In a motor's spring-applied holding brake, a disc turns with the shaft and is clamped between two steel plates by 50 N; it must hold 0.35 N m with less than 1 degree of play on its hub, and run free at up to 4500 rpm. The hub is 16 mm square with 2.5 mm corner radii, the end that enters the disc is bevelled to 14.4 mm square, and the disc slides along it. One plate has a 22 mm bore, the other 11.5 mm, and three 4.5 mm spacers stand round the disc on an 18 mm radius. They are 6.5 mm long and span the disc, a 2.8 mm plate and the 0.2 mm release gap; 10,000 discs are needed a year.

Friction on both faces has to do the work: 2 x 0.35 x 50 N x 13 mm gives 0.45 N m. The disc is pressed from bakelite, a phenolic, with a friction of 0.35 assumed and still to be tested.

Its thickness sets the release gap, so both faces are turned after pressing, to 3.5 mm. The square is broached to 16.06 mm. That play of 0.06 mm lets the disc slide, and the shaft can turn 0.63 degrees in it.

The outside is 30.8 mm, as large as the spacers allow with 0.35 mm to spare. Before the hub goes in, the loose disc can shift by about 0.7 mm toward the space between two spacers. Both mouths of the square therefore have 0.5 mm lead-ins, which together with the hub's own bevel still catch it. The rim tapers 1.5 degrees from its middle, so the disc leaves a two-part mould.

The model, in CadQuery:

```python
"""Friction disc. After moulding both faces are turned, as its thickness sets the brake's gap, and the square is broached."""

import cadquery as cq

DISC_T = 3.5
DISC_D = 30.8
DISC_LEAD = 0.5
HUB_AF = 16
HUB_R = 2.5
HUB_PLAY = 0.06
stock = 0

disc = (
    cq.Workplane("XY", origin=(0, 0, DISC_T / 2))
    .circle(DISC_D / 2)
    .extrude(DISC_T / 2 + stock, both=True, taper=1.5)
)

mouth, throat = -stock, DISC_LEAD + stock / 2
sections = []
for z, depth in ((mouth, mouth), (throat, throat), (DISC_T - throat, throat), (DISC_T - mouth, mouth)):
    grow = HUB_PLAY / 2 + DISC_LEAD - depth
    section = cq.Sketch().rect(HUB_AF + 2 * grow, HUB_AF + 2 * grow).vertices().fillet(HUB_R + grow).reset()
    sections.append(section.moved(cq.Location(cq.Vector(0, 0, z))))
square = cq.Workplane("XY").placeSketch(*sections).loft(ruled=True)

result = disc.cut(square)
```
